Helicopter pushrods hook onto this lever on top of a servo. Datum: the lower end of the shaft's spline, on the axis, z up.

- Shaft: 25-tooth spline, 5.9 mm over the tips, 5.3 mm at the roots, 3.5 mm long, with an M3 thread in its end. The screw is 6 mm long with a pan head 5.6 mm across.
- Pushrod holes: 1.3 mm, at 7.5, 10.5, 13.5 and 16.5 mm from the axis.
- Load: 72 N at the outermost hole at stall, 18 N lasting, in the lever's plane.
- Neutral must be settable to within 2 degrees by refitting the lever.
- The servo's top lies 0.6 mm below the datum. Stay within 22 mm of the axis.
- Damp air; 20,000 a year.

One spline tooth is 14.4 degrees, too coarse for the neutral. Four arms at right angles solve that. Ninety degrees is 6.25 teeth, so each arm sits a quarter tooth off the last, and some arm always comes within 1.8 degrees.

PA6, injection moulded, forms the spline and all sixteen holes in one shot. The arms are 1.9 mm thick and taper from 9.2 to 4.4 mm, as the bending does. At the root, 72 x 11.9 / (1.9 x 9.2² / 6) gives 32 MPa at stall. That is close for damp nylon and has to be tested; the lasting load gives a quarter of it.

The hub is 8.8 mm across, which leaves about 1.4 mm round the spline. Its socket has a lead-in and takes the full 3.5 mm of the shaft. A 1 mm web above lies under the screw's head, in a 5.8 mm recess. Eight shallow pockets surround the collar.

The part in CadQuery (millimetres):

```python
"""Horn."""

import math
import cadquery as cq

SLIP = 0.05
SPLINE_TEETH, SPLINE_D, SPLINE_ROOT_D, SPLINE_L = 25, 5.9, 5.3, 3.5  # standard 25T servo spline
HORN_ANGLE, HORN_H, HORN_T, HORN_EDGE_R = 38, 5.2, 1.9, 0.45
ARM_L, ARM_ROOT_W, ARM_TIP_W, ARM_TIP_R, ARM_ROOT_R = 19.7, 9.2, 4.4, 2.0, 1.6
HORN_HOLE_D, HORN_HOLE_R, HORN_HOLE_PITCH, HORN_HOLES = 1.3, 7.5, 3, 4
HUB_D, HUB_WEB_T, HORN_CLEAR_D = 8.8, 1.0, 3.2
COLLAR_D, COLLAR_H, HEAD_RECESS_D = 7.0, 0.5, 5.8
HUB_POCKETS, HUB_POCKET_D, HUB_POCKET_DEPTH, HUB_RIB_T = 8, 9.0, 0.6, 0.7


def level(z):
    return cq.Workplane("XY", origin=(0, 0, z))


def polar(radius, angle):
    return radius * math.cos(angle), radius * math.sin(angle)


def spline_points(tip_d):
    """Corners of the 25T serration, whose tooth tips are cut off or run on to tip_d."""
    step = 2 * math.pi / SPLINE_TEETH
    root_half, full_half = 0.42 * step, 0.14 * step
    tip_half = root_half + (full_half - root_half) * (tip_d - SPLINE_ROOT_D) / (SPLINE_D - SPLINE_ROOT_D)
    tooth = [(SPLINE_ROOT_D, -root_half), (tip_d, -tip_half), (tip_d, tip_half), (SPLINE_ROOT_D, root_half)]
    return [polar(d / 2, k * step + angle) for k in range(SPLINE_TEETH) for d, angle in tooth]


def axis_distance(edge):
    return math.hypot(edge.Center().x, edge.Center().y)


seat_z = SPLINE_L + HUB_WEB_T

# Four tapered arms
quarter = [(ARM_L, -ARM_TIP_W / 2), (ARM_L, ARM_TIP_W / 2), (ARM_ROOT_W / 2, ARM_ROOT_W / 2)]
cross = (
    quarter
    + [(-y, x) for x, y in quarter]
    + [(-x, -y) for x, y in quarter]
    + [(y, -x) for x, y in quarter]
)
horn = (
    level(HORN_H - HORN_T)
    .polyline(cross)
    .close()
    .extrude(HORN_T)
    .edges("|Z")
    .filter(lambda e: axis_distance(e) > ARM_L / 2)
    .fillet(ARM_TIP_R)
    .edges("|Z")
    .filter(lambda e: axis_distance(e) < ARM_L / 2)
    .fillet(ARM_ROOT_R)
    .faces("|Z")
    .edges()
    .fillet(HORN_EDGE_R)
)
arm_holes = (
    level(0)
    .pushPoints(
        [
            polar(HORN_HOLE_R + k * HORN_HOLE_PITCH, arm * math.pi / 2)
            for arm in range(4)
            for k in range(HORN_HOLES)
        ]
    )
    .circle(HORN_HOLE_D / 2)
    .extrude(2 * HORN_H)
)
horn = horn.cut(arm_holes)

# Hub below, collar above with a ring of pockets round it
hub = (
    cq.Workplane("XZ")
    .polyline(
        [
            (0, 0),
            (HUB_D / 2 - 0.1, 0),
            (HUB_D / 2, HORN_H - HORN_T),
            (COLLAR_D / 2, HORN_H - HORN_T),
            (COLLAR_D / 2, HORN_H),
            (COLLAR_D / 2 - 0.1, HORN_H + COLLAR_H),
            (0, HORN_H + COLLAR_H),
        ]
    )
    .close()
    .revolve(360, (0, 0), (0, 1))
)
ribs = (
    level(HORN_H)
    .polarArray(COLLAR_D / 2, 0, 360, HUB_POCKETS)
    .rect(COLLAR_D / 2, HUB_RIB_T)
    .extrude(-HUB_POCKET_DEPTH)
)
pockets = (
    level(HORN_H)
    .circle(HUB_POCKET_D / 2)
    .circle(COLLAR_D / 2)
    .extrude(-HUB_POCKET_DEPTH)
    .cut(ribs)
)
horn = horn.union(hub).cut(pockets)

# Spline socket with its lead-in, and the screw's seat
socket = (
    level(0)
    .polyline(spline_points(SPLINE_D + SLIP))
    .close()
    .extrude(SPLINE_L)
    .rotate((0, 0, 0), (0, 0, 1), -HORN_ANGLE)
)
bore = (
    cq.Workplane("XZ")
    .polyline(
        [
            (0, 0),
            (SPLINE_D / 2 + 0.15, 0),
            (SPLINE_D / 2 - 0.45, 0.6),
            (HORN_CLEAR_D / 2, 0.6),
            (HORN_CLEAR_D / 2, seat_z),
            (HEAD_RECESS_D / 2, seat_z),
            (HEAD_RECESS_D / 2, seat_z + HORN_H),
            (0, seat_z + HORN_H),
        ]
    )
    .close()
    .revolve(360, (0, 0), (0, 1))
)

result = horn.cut(socket).cut(bore)
```
